Two of these blades make one anticlockwise rotor (seen from above) of a small drone, which must lift 0.46 N at 8,100 rpm within a circle of 130 mm; 800,000 are needed a year. Each blade swings freely on a 3 mm post, 8 mm from the rotor axis, in a gap of 2.4 mm between two plates that reach 4 mm outward past the post and are up to 7.4 mm wide. It will hit furniture and fingers, and should bend or swing away rather than splinter.

A blade that strikes things should be light and hard to snap, so it is moulded in polypropylene. It reaches 50.6 mm from its pivot, which makes a 117 mm rotor.

The chord narrows from about 14 mm near the root to 7 mm at the tip. The pitch falls from about 14° to 8.5°, because the tip moves fastest. The section thins from 1.25 mm, 17 mm out from the pivot, to 0.9 mm at the tip. Its edges stay 0.6 mm thick so that the melt fills them.

The root is an eye 6.8 mm across and 2.2 mm thick, which leaves 0.2 mm of play between the plates. The blade is held to that thickness within 6 mm of the pivot, so its twisted part clears the plates' ends. The bore is 3.2 mm for free swing. At full speed a blade of about 0.5 g pulls with some 11 N, or 11 / (3.6 × 2.2) = 1.4 MPa across the eye.

The model, in CadQuery:

```python
"""Blade CCW."""

import cadquery as cq

PIVOT_D = 3
BLADE_EYE = 6.8
BLADE_ROOT = 2.2
BLADE_FLAT = 12
BLADE = [(0, 7.2, 0.5, -9.2, -0.4, 2.1, 0), (8.5, 6.8, 2.1, -9, -1.1, 1.55, 0.4), (17, 6.2, 2.6, -8.3, -1.15, 1.25, 0.55),
         (25.5, 5.6, 2.35, -7.2, -0.95, 1.1, 0.5), (34, 5, 1.85, -6.1, -0.7, 1, 0.4), (42.5, 4.35, 1.3, -4.9, -0.5, 0.95, 0.3),
         (51, 3.7, 0.8, -3.7, -0.3, 0.9, 0.2)]
BLADE_PLAN = [(0.5, -2.8, 0), (3, -3.6, 0), (12.5, -8.8, 12), (50.6, -3.6, 1.2), (50.6, 3.6, 1.2), (7, 6.8, 8), (2, 3.3, 0), (0.5, 2.8, 0)]
BLADE_EDGE = 0.6  # blunt edges, so that the melt fills them


def blade_curve(station, lift):
    """From leading to trailing edge: the back (lift 1), the camber line (0) or the face (-1)."""
    x, y0, z0, y1, z1, thick, camber = station
    edge = lift * BLADE_EDGE / 2
    crown = 0.6 * z0 + 0.4 * z1 + 2 * camber + lift * thick - edge
    return cq.Edge.makeBezier([
        cq.Vector(x, y0, z0 + edge),
        cq.Vector(x, 0.6 * y0 + 0.4 * y1, crown),
        cq.Vector(x, y1, z1 + edge),
    ])


def blade_section(station):
    back, face = blade_curve(station, 1), blade_curve(station, -1)
    return cq.Wire.assembleEdges([
        back,
        cq.Edge.makeLine(back.endPoint(), face.endPoint()),
        face,
        cq.Edge.makeLine(face.startPoint(), back.startPoint()),
    ])


def make_blade_ccw():
    blade = cq.Workplane(obj=cq.Solid.makeLoft([blade_section(station) for station in BLADE]))

    outline = [(x, y) for x, y, _ in BLADE_PLAN]
    planform = cq.Sketch().polygon(outline + outline[:1])
    for x, y, r in BLADE_PLAN:
        if r:
            planform = planform.reset().vertices(cq.selectors.NearestToPointSelector((x, y, 0))).fillet(r)
    planform = planform.reset()
    blade = blade.intersect(cq.Workplane("XY").placeSketch(planform).extrude(5, both=True))

    # room for the hub's plates
    room = cq.Workplane("XY", origin=(0, 0, BLADE_ROOT / 2)).circle(BLADE_FLAT / 2).extrude(4 - BLADE_ROOT / 2)
    blade = blade.cut(room).cut(room.mirror("XY"))

    eye = cq.Workplane("XY").cylinder(BLADE_ROOT, BLADE_EYE / 2)
    pivot = cq.Workplane("XY").cylinder(2 * BLADE_ROOT, PIVOT_D / 2 + 0.1)
    return blade.union(eye).cut(pivot)


result = make_blade_ccw()
```
